Two idlers guide the back of a toothed belt toward its motor. Each is a ball bearing, 5 × 11 × 5, and needs a fixed axle.
- The axle stands on a flat aluminium floor with an M4 thread, 11 deep.
- The bearing's middle must lie 6.0 above that floor.
- Only the inner ring may be touched; its face ends at 6.9 diameter.
- Over one idler a fixed steel ring passes 9.0 above the floor, so nothing may reach it.
- The belt turns through 90° at each idler. Allow 60 N sideways at its middle.
- It is fitted from above, before the bearing.
- 400 a year.

Under 9 mm there is no room for a screw head above the bearing, so the inner ring is glued on. The journal is 4.97, which leaves 0.03 for retaining compound, and it ends at 8.7, just under the steel ring.

A shoulder 3.5 high puts the bearing's middle at 6.0. It is 6.8 across, so it stays inside the inner ring's face. Below it is a 7 mm M4 stud with a 3 mm neck, which lets the shoulder sit flat on the floor. If that neck had to take all the bending, the lever to its lower end, 1.5 below the floor, would be 7.5 mm: 60 N × 7.5 mm over 2.65 mm³ would give 170 MPa, which 303 stainless bears.

The pin is turned from both ends. A slot, 1 wide and 1.2 deep, takes a screwdriver while the top is still free.

The part in build123d (millimetres):

```python
"""Idler pin."""

from build123d import *

LEAD_IN = 0.3
BRG_D = 5
BRG_W = 5
BRG_SHOULDER = 6.8
BELT_Z = 47
IDLER_STUD, IDLER_SLOT, IDLER_PLAY = 7, (1, 1.2), 0.03  # the bearing is set with retaining compound
WELL_Z = 41
DOWN = (Align.CENTER, Align.CENTER, Align.MAX)


def outline(*points):
    """A polygon; a third number rounds that corner."""
    corners = [p[:2] for p in points]
    if sum(a[0] * b[1] - b[0] * a[1] for a, b in zip(corners, corners[1:] + corners[:1])) < 0:
        corners.reverse()
    with BuildSketch() as shape:
        Polygon(*corners, align=None)
        for x, y, r in (p for p in points if len(p) == 3):
            fillet(shape.vertices().sort_by_distance((x, y, 0))[0], r)
    return shape.sketch


def turned(profile, z0=0):
    """The half section (r, z) of a round piece; height z0 becomes zero, which for this pin is the floor under its shoulder."""
    return Plane.XZ * outline(*[(r, z - z0, *corner) for r, z, *corner in profile])


def idler_profile():
    seat, r = BELT_Z - BRG_W / 2 - WELL_Z, (BRG_D - IDLER_PLAY) / 2
    top = seat + BRG_W + 0.2
    return [(0, -IDLER_STUD), (1.5, -IDLER_STUD), (2, 0.5 - IDLER_STUD), (2, -1.5), (1.5, -1.5), (1.5, 0), (BRG_SHOULDER / 2, 0), (BRG_SHOULDER / 2, seat),
            (r, seat), (r, top - LEAD_IN), (r - LEAD_IN, top), (0, top)]


with BuildPart() as pin:
    revolve(turned(idler_profile()), Axis.Z)
    with Locations((0, 0, idler_profile()[-1][1])):
        Box(2 * BRG_D, *IDLER_SLOT, align=DOWN, mode=Mode.SUBTRACT)

result = pin.part
```
